We need the body tube of a racing quadcopter, 2,000 a year, as light as its stiffness allows. Datum: the ground under the middle of the rotors, nose toward -y, z up.

- Belly at z 8.5. Two motor-carrying plates clamp to it with M3 screws at x ±9, y ±61.5 and ±80.5, and 3 mm dowels at x 0, y ±60.5 and ±82.
- A pair of motor plugs, 24.3 x 5.2 mm together, enters at y ±73.2.
- Inside: boards 36 mm square, centred at y -50, up to z 44. A bracket 29 mm wide, up to z 35.2, ends at y -11; behind it, gear 28 mm wide, up to z 28, and from y 78 on up to z 34.
- A nose closes the front at y -107.5; below z 24 the seam rakes back to y -99 at the belly. An M3 screw at x 0, y -92.5 holds the nose. The camera pivots on M3 screws at y -90, z 28.5; its 14 mm lens swings up through the roof.
- A battery plug rises at 45° from y -21, z 31.5.
- A 210 g pack straps on behind with 20 mm webbing.
- Propellers sweep to 24.5 mm from the centreline.
- The boards need air, and a USB plug of 10.6 x 8.5 mm at y -50. The gear behind has a video unit, whose USB socket is reached through the belly at y -1, and an antenna that screws on at the tail, at x 0, z 28.5.

The boards set the front's size and the propellers limit it. I make it 43.8 mm wide, which leaves 2.6 mm to the discs. Behind the boards the tube steps down to a deck at z 37.3, so the pack sits low.

Glass-filled nylon is light and stiff enough at a 2 mm wall, and it can be moulded as one closed tube round a mandrel. The inside narrows from front to tail so that the mandrel draws out forward. The deck's outside stays level, so its wall grows from about 1.6 mm at the step to 2.6 mm at the tail.

Openings face four ways. Moulded in, they would need slides on every side, so they are routed afterwards: gills and ports for air, 22 mm windows for the straps, a 16.6 mm notch for the lens and an 11.5 mm window for USB. The plug windows in the floor are 0.3 mm larger all round than the plugs and have a 0.5 mm chamfer, which guides them in blind.

CAD program (build123d, mm):

```python
"""Shell."""

import functools
import math
from build123d import *

FOOT_H, COVER_H, ARM_T = 2, 3, 3.5
ARM_Z = FOOT_H + COVER_H
BELLY_Z = ARM_Z + ARM_T
WALL = 2
FLOOR_Z = BELLY_Z + WALL
M3_CLEAR = 3.3
SEAM_Y, STEP_FRONT_Y, STEP_REAR_Y, TAIL_Y = -107.5, -24, -9, 102.5
DECK_Z = 37.3
OUTSIDE = ((21.9, 47, 50.8, 11), (21.5, 46.8, 50.2, 11), (17.1, 37, DECK_Z, 13), (16.6, 37, DECK_Z, 13))
INSIDE = ((19.9, 45.6, 48.9, 10.6), (19.5, 44.8, 48.1, 10.6), (15.1, 35.45, 35.7, 12), (14.55, 34.4, 34.65, 11.5))  # tapers to free the mandrel
SIDE_DRAFT = 0.6
BILGE_R, SHOULDER_R, RIDGE_R = 3, 2.5, 10
STEP_SHIFT = 0.8
TAIL_KNEE, TAIL_HEEL_Y, TAIL_R = (97.5, 19), 92, 22
SEAM_KNEE_Z, SEAM_HEEL_Y = 24, -99
PIVOT_Y, PIVOT_Z, PIVOT_SEAT_X, PIVOT_SEAT_D = -90, 28.5, 21, 12.6
LENS_GAP, NOTCH_END_Y, NOTCH_CHAMFER = 16.6, -97, 1
WINDOW_R = 1.6
GILL_TOP, GILL_FOOT, GILL_W, GILL_PITCH, GILLS = (-34.6, 26.5), (-30.1, 18), 5.5, 10.3, 4
FLANK_SLOTS = [((-73.3, 23.5), (-70.3, 18), 5), ((-79.3, 31), (-82, 22.5), 3.4), ((-34.5, 35.3), (-31.3, 41), 3.6), ((-42.6, 35.3), (-39.4, 41), 3.6),
               ((-51.1, 34.6), (-50.9, 35), 3.4), ((-59.1, 34.6), (-58.2, 36.2), 3.6), ((-67.2, 34.7), (-64.9, 38.8), 3.6), ((-87.4, 39), (-73.3, 39), 3.2)]
TAIL_SLOT = ((91.2, 22), (93.7, 30.3), 4.5)
FLANK_SLITS = [((-101.3, 37.5), (-91.3, 37.5), 1.5), ((-101, 40.8), (-100.3, 42.3), 2.4), ((-93.9, 40.8), (-93.2, 42.3), 2.4)]
PORT_D, PORT_Y, PORT_Z, PORT_PITCH, PORT_RISE, PORT_PAIRS = 7, -6.3, 23, 9.45, 5, 5
DASH_L, DASH_W, DASH_RISE = 5.5, 1.5, 7.7
USB_Y = -50
USB_WINDOW = (USB_Y - 5.75, USB_Y + 5.75, 38.3, 19)  # takes the 10.6 x 8.5 overmould of a Micro-B plug
SHOULDER_WINDOW = (-89, -65, 44.6, 15)  # y from, y to, sill z, inner x
STRAP_WINDOWS = [(4.5, 26.5, 33, 12.5), (50.5, 72.5, 33, 12.5)]  # sills low enough for 20 x 1.5 webbing to pass straight under the tapered deck
ROOF_SLOTS = [((-6.4, -89), (6.4, -89), 3.2), ((-9, -77), (9, -77), 4.8), ((-6.4, -65.7), (6.4, -65.7), 3.2), ((-4.3, -28.2), (4.3, -28.2), 4.4)]
ROOF_PAIRS = [((4.6, -57.5), (8, -57.5), 5.8), ((3.9, -49.5), (7.7, -47.3), 5.3), ((14.3, -43.8), (14.7, -43.3), 4.2), ((4.2, -39), (12, -33.8), 5.2)]
SADDLE_SLITS = [((3, 1.2), (11, 1.2), 1.5), ((5.5, 1.2), (11, -5), 1.5)]
DECK_SLOTS = [((-5, 12.3), (5, 12.3), 5.5)]
DECK_PAIRS = [((5.3, 23.3), (5.3, 42), 4.6), ((5.1, 58.3), (5.1, 69.3), 5)]
PLUG_WINDOW = (17.2, -21.8, -8, 2.6)  # width, y from, y to, corner radius
TAIL_NOTCH_W, TAIL_NOTCH_Y = 10, 98
BELLY_PAIRS = [((5.5, y - 5), (5.5, y + 5), 5.8) for y in (-18, 22, 42)]
SERVICE_Y, SERVICE_WINDOW = -1, (9, 13)  # under the video unit's USB socket
ARM_SCREW_X = 9
ARM_SCREW_YS = (61.5, 80.5)
DOWEL_D = 3
DOWEL_YS = (60.5, 82)
DOWEL_PLAY = 0.1
PLUG_X, PLUG_Y = 6.4, 73.2
PLUG_L = 11.5
PLUG_W = 5.2
PLUG_PORT = (2 * PLUG_X + PLUG_L + 0.6, PLUG_W + 0.6, 2.4)  # in the shell's floor
NOSE_SCREW_Y = -92.5


def level(z):
    return Plane.XY.offset(z)


def station(y):
    """A plane across the body, with sketch axes x and z. Its normal points forward."""
    return Plane.XZ.offset(-y)


def slope(angle):
    return math.tan(math.radians(angle))


def both_sides(slots):
    return [((s * a[0], a[1]), (s * b[0], b[1]), w) for a, b, w in slots for s in (1, -1)]


def slotted(slots, plane=Plane.XY):
    with BuildSketch(plane) as sketch:
        for a, b, w in slots:
            SlotCenterPoint(((a[0] + b[0]) / 2, (a[1] + b[1]) / 2), b, w)
    return sketch.sketch


def outline(corners, plane=Plane.XY):
    """Corners as (u, v, radius), anticlockwise."""
    with BuildSketch(plane) as sketch:
        Polygon(*[c[:2] for c in corners], align=None)
        for u, v, r in corners:
            if r:
                fillet(sketch.vertices().sort_by_distance((u, v, 0))[0], r)
    return sketch.sketch


def mirrored(corners):
    return [(-u, v, r) for u, v, r in reversed(corners)]


def symmetric(half, plane=Plane.XY):
    """An outline from its right half."""
    return outline(half + mirrored(half), plane)


def tube_section(y, sizes, inset=0, floor=BELLY_Z, bilge=BILGE_R):
    half, shoulder, roof, flat = sizes
    return symmetric([(half, floor, bilge), (half - (shoulder - floor) * slope(SIDE_DRAFT), shoulder, max(SHOULDER_R - inset, 0.8)), (flat, roof, RIDGE_R - inset)], station(y))


def between(a, b, t):
    return tuple(u + (v - u) * t for u, v in zip(a, b))


@functools.cache
def tube(inner, past=0):
    """The shell's outer body, or the room in it: tall in front, an S-shaped step, low behind. It runs on by past at both ends."""
    rows, shift = (INSIDE, STEP_SHIFT) if inner else (OUTSIDE, 0)
    form = dict(inset=WALL, floor=FLOOR_Z, bilge=BILGE_R - WALL) if inner else {}
    front, rear = STEP_FRONT_Y - shift, STEP_REAR_Y - shift
    with BuildPart() as body:
        loft([tube_section(SEAM_Y - past, between(rows[0], rows[1], -past / (front - SEAM_Y)), **form), tube_section(front, rows[1], **form)], ruled=True)
        loft([tube_section(front + (rear - front) * k / 6, between(rows[1], rows[2], 0.97 * (1 - math.cos(k * math.pi / 6)) / 2 + 0.03 * k / 6), **form) for k in range(7)])
        loft([tube_section(rear, rows[2], **form), tube_section(TAIL_Y + past, between(rows[2], rows[3], 1 + past / (TAIL_Y - rear)), **form)], ruled=True)
    return body.part


def behind_tail(reach=10):
    """Side view of what lies behind the raked tail."""
    rake = (TAIL_Y - TAIL_KNEE[0]) / (DECK_Z - TAIL_KNEE[1])
    with BuildSketch(Plane.YZ) as sketch:
        with BuildLine():
            RadiusArc((TAIL_HEEL_Y, BELLY_Z), TAIL_KNEE, -TAIL_R)
            Polyline(TAIL_KNEE, (TAIL_Y + rake * 2, DECK_Z + 2), (TAIL_Y + reach, DECK_Z + 2), (TAIL_Y + reach, BELLY_Z - 2), (TAIL_HEEL_Y - 2, BELLY_Z - 2), (TAIL_HEEL_Y, BELLY_Z))
        make_face()
    return sketch.sketch


def ahead_of_seam(reach=10):
    drop = 2 * (SEAM_HEEL_Y - SEAM_Y) / (SEAM_KNEE_Z - BELLY_Z)
    with BuildSketch(Plane.YZ) as sketch:
        Polygon((SEAM_Y, 60), (SEAM_Y - reach, 60), (SEAM_Y - reach, BELLY_Z - 2), (SEAM_HEEL_Y + drop, BELLY_Z - 2), (SEAM_Y, SEAM_KNEE_Z), align=None)
    return sketch.sketch


@functools.cache
def shell_blank():
    with BuildPart() as blank:
        add(tube(False, 0.5))
        add(tube(True, 1), mode=Mode.SUBTRACT)
        extrude([ahead_of_seam().face(), behind_tail().face()], 30, both=True, mode=Mode.SUBTRACT)
    return blank.part


GILL_SLOTS = [((GILL_TOP[0] - k * GILL_PITCH, GILL_TOP[1]), (GILL_FOOT[0] - k * GILL_PITCH, GILL_FOOT[1]), GILL_W) for k in range(GILLS)]
PORT_COLUMNS = [PORT_Y + 2 * k * PORT_PITCH for k in range(PORT_PAIRS)]
PORTS = [at for y in PORT_COLUMNS for at in ((y, PORT_Z), (y + PORT_PITCH, PORT_Z + PORT_RISE), (y + PORT_PITCH, PORT_Z - PORT_RISE))]
DASHES = [((y - (DASH_L - DASH_W) / 2, PORT_Z + s * DASH_RISE), (y + (DASH_L - DASH_W) / 2, PORT_Z + s * DASH_RISE), DASH_W) for y in PORT_COLUMNS for s in (1, -1)]
ARM_SCREWS = [(s * ARM_SCREW_X, y) for y in ARM_SCREW_YS for s in (1, -1)]
BELLY_SCREWS = [(x, end * y) for end in (-1, 1) for x, y in ARM_SCREWS] + [(0, NOSE_SCREW_Y)]
PLUG_PORTS = [(0, end * PLUG_Y) for end in (-1, 1)]
DOWELS = [(0, end * y) for end in (-1, 1) for y in DOWEL_YS]
LEAD_IN = 0.5
LENS_NOTCH = ((0, SEAM_Y - 4), (0, NOTCH_END_Y - LENS_GAP / 2), LENS_GAP)
FLANK_IN, ROOF_IN, DECK_IN = (18, 14), 45, 34  # where the cuts end inside the tube


def flank_openings():
    """What the router takes out of the left flank."""
    with BuildPart() as cut:
        # gills, vents and the camera's pivot
        with BuildSketch(Plane.YZ.offset(FLANK_IN[0])):
            add(slotted(GILL_SLOTS + FLANK_SLOTS + FLANK_SLITS))
            with Locations((PIVOT_Y, PIVOT_Z)):
                Circle(M3_CLEAR / 2)
        extrude(amount=7)
        with BuildSketch(Plane.YZ.offset(PIVOT_SEAT_X)), Locations((PIVOT_Y, PIVOT_Z)):
            Circle(PIVOT_SEAT_D / 2)
        extrude(amount=2)
        # ports, dashes and the tail slot along the rear bay
        with BuildSketch(Plane.YZ.offset(FLANK_IN[1])):
            add(slotted(DASHES + [TAIL_SLOT]))
            with Locations(*PORTS):
                Circle(PORT_D / 2)
        extrude(amount=6)
        # windows in the shoulders, for straps and the USB plug
        for y0, y1, sill, x in [SHOULDER_WINDOW, USB_WINDOW, *STRAP_WINDOWS]:
            with BuildSketch(Plane.YZ.offset(x)), Locations(((y0 + y1) / 2, sill + 6)):
                RectangleRounded(y1 - y0, 12, WINDOW_R)
            extrude(amount=8)
    return cut.part


def upright_openings():
    """What the router takes out of roof, deck and floor."""
    with BuildPart() as cut:
        # roof: vents, and the chamfered notch that the lens rises into
        extrude(slotted(ROOF_SLOTS + both_sides(ROOF_PAIRS) + [LENS_NOTCH], level(ROOF_IN)), 8)
        loft([slotted([(*LENS_NOTCH[:2], LENS_GAP + 2 * k)], level(OUTSIDE[0][2] - NOTCH_CHAMFER + k)) for k in (-0.2, 2)], ruled=True)
        # deck: slits, slots, the battery plug's window and the antenna's notch
        with BuildSketch(level(DECK_IN)):
            add(slotted(DECK_SLOTS + both_sides(DECK_PAIRS + SADDLE_SLITS)))
            with Locations((0, (PLUG_WINDOW[1] + PLUG_WINDOW[2]) / 2)):
                RectangleRounded(PLUG_WINDOW[0], PLUG_WINDOW[2] - PLUG_WINDOW[1], PLUG_WINDOW[3])
            with Locations((0, TAIL_NOTCH_Y + 5)):
                RectangleRounded(TAIL_NOTCH_W, 10, WINDOW_R)
        extrude(amount=20)
        # floor: holes for screws and dowels, plug windows and vents
        with BuildSketch(level(FLOOR_Z + 0.5)):
            with Locations(*BELLY_SCREWS):
                Circle(M3_CLEAR / 2)
            with Locations(*DOWELS):
                Circle((DOWEL_D + DOWEL_PLAY) / 2)
            with Locations(*PLUG_PORTS):
                RectangleRounded(*PLUG_PORT)
            with Locations((0, SERVICE_Y)):
                RectangleRounded(*SERVICE_WINDOW, WINDOW_R)
            add(slotted(both_sides(BELLY_PAIRS)))
        extrude(amount=-4)
        for at in PLUG_PORTS:  # lead-in for the plugs
            for grow in (0, 2 * LEAD_IN):
                with BuildSketch(level(BELLY_Z + LEAD_IN - grow)), Locations(at):
                    RectangleRounded(PLUG_PORT[0] + 2 * grow, PLUG_PORT[1] + 2 * grow, PLUG_PORT[2] + grow)
            loft(ruled=True)
    return cut.part


flank = flank_openings()
with BuildPart() as shell:
    add(shell_blank())
    add([flank, flank.mirror(Plane.YZ)], mode=Mode.SUBTRACT)
    add(upright_openings(), mode=Mode.SUBTRACT)

result = shell.part
```
